- Inner tube of a height-adjustable drum stand; it lifts out for packing.
- Datum: the floor. A clamp with a slit nylon bush grips it, its top at 537 mm. Below that it slides in a fixed tube with a 25.6 mm bore, crossed by a pin at 89 mm.
- Its top end is bonded into a 25.1 mm socket, 29 mm deep, with a 4 mm cross pin 15 mm from the socket's floor.
- That floor must travel from 619 to 819 mm, with at least 60 mm of tube always inside the clamp and fixed tube.
- The upper stand adds 345 mm above the socket's floor, and the two together may not exceed 900 mm.
- Bending 63 Nm, downward load 580 N.
- Gripped and slid daily; 3,000 a year.

Three limits bound the length. At the top of travel, 60 mm of engagement needs at least 342 mm. At the bottom, the pin allows about 528 mm. The bag allows 555 mm. I take 450 mm: 168 mm is still engaged at full height, which keeps wobble down, and the end stays well above the pin at the lowest setting.

A stock 25 × 1.2 mm tube runs in the 25.6 mm bore with 0.3 mm a side. Its section modulus is 510 mm³, so 63 Nm gives 124 MPa. At the pin holes the figure is at most about 158 MPa, so S235 is enough.

It is sawn, drilled 15 mm from the top end and chromed, which gives the bush a smooth, hard surface. A 0.5 mm chamfer round the lower end helps it enter the bush without cutting the nylon.

The model, in CadQuery:

```python
"""Sliding tube, upright; z = 0 is its lower end, not the floor.

SOCKET_FLOOR and LOWER_PIN are measured down from the upper stand's tilt axis, so the pin hole lies 15 mm below the tube's top end.
"""

import cadquery as cq

TUBE_WALL = 1.2
SOCKET_FLOOR = 22
LOWER_PIN = 37
SLIDER_D, SLIDER_L = 25, 450
PIN_D = 4
EDGE_BREAK = 0.5


def make_ring(inside, outside, length):
    return cq.Workplane("XY").circle(outside / 2).circle(inside / 2).extrude(length)


def make_tube(d, length, pin_z):
    pin_hole = cq.Workplane("YZ", origin=(0, 0, pin_z)).circle(PIN_D / 2).extrude(d, both=True)
    return make_ring(d - 2 * TUBE_WALL, d, length).cut(pin_hole)


tube = (
    make_tube(SLIDER_D, SLIDER_L, SLIDER_L + SOCKET_FLOOR - LOWER_PIN)
    .faces("<Z")
    .edges(cq.selectors.RadiusNthSelector(-1))
    .chamfer(EDGE_BREAK)
)

result = tube
```
